The driven wheels of a robotic lawn mower need grip on wet grass at a rolling diameter of 200 mm, which the gearing and ground clearance fix. The rim is 42 mm wide. From its inner face it has a flange 2 mm thick and 89.5 mm in radius, then a seat that falls from 86.7 mm radius to 86 mm at the outer face. Ten keys, 3 mm wide at the flange, stand on the seat up to 88.6 mm radius, between 2 and 21 mm from the inner face. Each wheel carries 37 N, three times that on kerbs, and drives with up to 5 N m in both directions. Sun, frost and fertiliser are normal. Count on 60,000 a year, two for each mower.

Grip on wet grass comes from edges that dig in, so the tread has lugs: 20 in each of two rows, 5 mm high, about 14 mm long at the root and 10 mm at the tip. The rows are staggered by half a pitch, so one row's lug meets the ground in the other's gap.

EPDM lasts outdoors and is pressed in a mould that parts between the rows. Each half forms one row, and the lugs narrow slightly away from the seam so that they release.

The bore is 168 mm where the seat is about 172 mm. That 2.4 % stretch holds the tyre on without glue. The tyre goes on from the rim's outer face, inner edge first, and the wide recess for the flange starts it over the rim. Ten grooves fit the rim's keys and stop it slipping round. At 5 N m each key carries only 5 / 0.087 / 10 = 6 N.

The tyre is moulded smaller than it rolls. The stretch moves the bore out by 2 mm in radius and thins the rubber by only 0.1 mm, so lugs moulded at 200 mm would stand at about 204 mm on the rim. The tread, the lugs, the flange's recess and the floors of the grooves are therefore drawn 1.9 mm smaller in radius than they stand on the rim. The lugs are moulded at 196.2 mm, and come to 196.2 + 2 x 1.9 = 200 mm.

The part in CadQuery (millimetres):

```python
"""Tyre. Its bore is moulded undersize, and stretches over the rim."""

import math
import cadquery as cq

DRAFT = 1
STRETCH = 1.9  # on the rim, all that lies outside the bore stands this much further out
WHEEL_R = 100 - STRETCH  # over the lugs, as moulded
WHEEL_W = 42
RIM_R, TREAD_R, LUGS = 86, 95 - STRETCH, 20
RIM_FLANGE = 2
TYRE_KEYS = 10
TYRE_BORE = 168


def lug_outline(less):
    """The plan of a lug, drawn in by less at its tip and sides."""
    return [(TREAD_R - 2, 7.5 - less), (TREAD_R - 2, less - 7.5), (WHEEL_R - less, less - 5), (WHEEL_R - less, 5 - less)]


tyre = (
    cq.Workplane("XZ")
    .polyline([(RIM_R + 3.8 - STRETCH, 0), (TREAD_R - 1.5, 0), (TREAD_R - 0.4, 1.5), (TREAD_R, WHEEL_W / 2), (TREAD_R - 0.4, WHEEL_W - 1.5), (TREAD_R - 1.5, WHEEL_W),
               (RIM_R + 0.2, WHEEL_W), (TYRE_BORE / 2, WHEEL_W - 3), (TYRE_BORE / 2 + 0.7, RIM_FLANGE), (RIM_R + 3.7 - STRETCH, RIM_FLANGE)])
    .close()
    .revolve(360, (0, 0, 0), (0, 1, 0))
)

for start, edge in ((0, 1), (180 / LUGS, WHEEL_W - 1)):  # two staggered rows
    lug = (
        cq.Workplane("XY", origin=(0, 0, WHEEL_W / 2))
        .polyline(lug_outline(0)).close()
        .workplane(offset=edge - WHEEL_W / 2)
        .polyline(lug_outline(0.4)).close()
        .loft(ruled=True)
        .val()
    )
    tyre = tyre.union(cq.Workplane("XY").polarArray(0, start, 360, LUGS).eachpoint(lambda loc: lug.moved(loc)))

key_start, key_end = RIM_R - 3, RIM_R + 2.6 - STRETCH
key_height = WHEEL_W / 2 - RIM_FLANGE
lean = key_height * math.tan(math.radians(DRAFT))
key = (
    cq.Workplane("XY", origin=((key_start + key_end) / 2, 0, RIM_FLANGE))
    .rect(key_end - key_start, 3)
    .workplane(offset=key_height)
    .rect(key_end - key_start - 2 * lean, 3 - 2 * lean)
    .loft(ruled=True)
    .val()
)
tyre = tyre.cut(cq.Workplane("XY").polarArray(0, 0, 360, TYRE_KEYS).eachpoint(lambda loc: key.moved(loc)))

result = tyre
```
